Please design the screw cap for the charging socket of a pool robot. It keeps water off the pins at a depth of 2 m (0.2 bar), and the owner should see a wet socket before opening it. Wet fingers turn it.

Heights are from the top of the socket's flange, which is 30 mm across. An M24 × 1.5 thread stands on it up to 8 mm. A 22 mm neck goes on to 12 mm, with a 14 mm mouth. A 19 × 2 mm O-ring seals on the neck's rim, and must stay in the cap when it is off. The socket sits in a well 32 mm wide at its floor, 2 mm below the flange's top. A 1.2 mm tether ends in an eye on the cap, which has to turn freely.

The shop has no unscrewing cores. 40,000 a year.

Clear polycarbonate shows water behind the cap. It is injection moulded with a plain bore and then tapped M24 × 1.5 to a depth of 9.5 mm, because the shop can't mould an inside thread.

The bore is 13.5 mm deep and the neck 12 mm high, so the O-ring is squeezed from 2 to 1.5 mm. The cap's foot lands on the flange and sets that squeeze, however hard it is turned. The ring is 23 mm across and the bore's end 22.3 mm, so it stays in the cap.

Outside, the cap is 31 mm wide, which clears the 32 mm well, and 16 mm high. 24 ribs give wet fingers a grip. A 3 mm stud in the middle of the top carries the tether's eye under a heat-staked head. It stands 3.6 mm high: 1.2 mm for an eye as thick as the tether, 0.2 mm of play so that it turns freely, and 2.2 mm to melt into a 5 mm head 0.8 mm thick. A stud of 1 mm is too short: even over an eye flattened to 0.6 mm, with 0.1 mm of play, the 0.3 mm of stud that is left makes a 5 mm head only 0.1 mm thick, which won't hold the tether. The mould's gate is on this stud too, so staking hides its mark.

The model, in CadQuery:

```python
"""Cap."""

import math
import cadquery as cq

DRAFT = 1
FINE_DRAFT = 0.6
CAP_D = 31
CAP_H = 16
CAP_THREAD = 24
CAP_FLUTES = 24
CAP_PITCH = 1.5
CAP_TAPPED = 9.5
CAP_BORE = 13.5


def tan(degrees):
    return math.tan(math.radians(degrees))


def post(d, root, tip, draft=DRAFT):
    """A round post along z, d across at its tip and wider toward its root."""
    h = tip - root
    return cq.Workplane(obj=cq.Solid.makeCone(d / 2 + h * tan(draft), d / 2, h, cq.Vector(0, 0, root)))


def cap_blank():
    r = CAP_D / 2
    flute = post(1.6, 0, CAP_H - 4.5).val()
    flutes = (
        cq.Workplane("XY")
        .polarArray(r - 1, 0, 360, CAP_FLUTES)
        .eachpoint(lambda loc: flute.moved(loc))
    )
    return (
        cq.Workplane("XZ")
        .polyline([(0, CAP_H), (r - 5, CAP_H - 0.6), (r - 1.6, CAP_H - 2.6), (r - 1, CAP_H - 4), (r - 0.8, 0), (0, 0)])
        .close()
        .revolve(360, (0, 0, 0), (0, 1, 0))
        .cut(post(CAP_THREAD - CAP_PITCH - 0.2, 0, CAP_BORE, draft=FINE_DRAFT))
        .cut(post(CAP_THREAD - CAP_PITCH, 0, 1.2, draft=45))
        .union(flutes)
        .union(post(3, CAP_H - 1, CAP_H + 3.6))  # the tether's eye turns on this stud, under a head that is heat-staked on it
    )


result = cap_blank().cut(cq.Workplane("XY").circle(CAP_THREAD / 2).extrude(CAP_TAPPED))  # M24 x 1.5
```
